- Job: a short upright inside the base of a kebab machine. It passes the load of the spit's top support down to the frame.
- Below: the flat top of a 30 mm wide square frame tube in 304 stainless, with 2 mm walls and edges rounded to 3 mm. The tube runs from left to right. This face is the datum.
- Above: a 6 mm stainless plate, 76 mm square, with its underside 87.5 mm over the datum and an 8 mm vent hole over the upright's axis.
- Load: 135 N pushed rearward, 918 mm above the datum and 292 mm to one side of the upright's axis.
- Environment: under a deck, with damp and some fat.
- Number: 300 a year.

The force is small but acts high up. It bends the upright with 135 N × 918 mm = 124 N m and twists it with 39 N m.

A 30 × 30 × 2 mm square tube in 304 has a section modulus of about 1,870 mm³, so bending gives 66 MPa. Twist adds about 13 MPa of shear. Both are well below the yield of some 205 MPa. A 20 mm tube of the same wall would reach more than 157 MPa and be far less stiff.

The 30 mm width also matches the frame tube. The front and rear walls, which take most of the bending, stand over the frame tube's own side walls, so the load passes from wall to wall and doesn't bend the tube's top.

The piece is sawn square to 87.5 mm and welded at both ends. At the foot, the front and rear welds must fill the groove that the frame tube's rounded edges leave under these walls, up to 3 mm deep. The piece needs no holes, as the one in the plate vents it, and 304 welds to its neighbours without a coating.

CAD program (CadQuery, mm):

```python
"""Support stub."""

import cadquery as cq

SKIN = 1.5
DECK = 172
UNDER_DECK = DECK - SKIN
TUBE, TUBE_WALL, FRAME_Z = 30, 2, 62  # the frame under the skin
FRAME_TOP = FRAME_Z + TUBE / 2
SUPPORT_PLATE = 6


def box_tube(plane, width, height, length, wall=TUBE_WALL):
    """A rectangular tube along the plane's z, from its origin on."""
    outer = cq.Sketch().rect(width, height).vertices().fillet(1.5 * wall)
    inner = (
        cq.Sketch()
        .rect(width - 2 * wall, height - 2 * wall)
        .vertices()
        .fillet(0.5 * wall)
    )
    bore = cq.Workplane(plane).placeSketch(inner).extrude(length)
    return cq.Workplane(plane).placeSketch(outer).extrude(length).cut(bore)


# carries the top support under the deck
tube = box_tube("XY", TUBE, TUBE, UNDER_DECK - SUPPORT_PLATE - FRAME_TOP)

result = tube
```
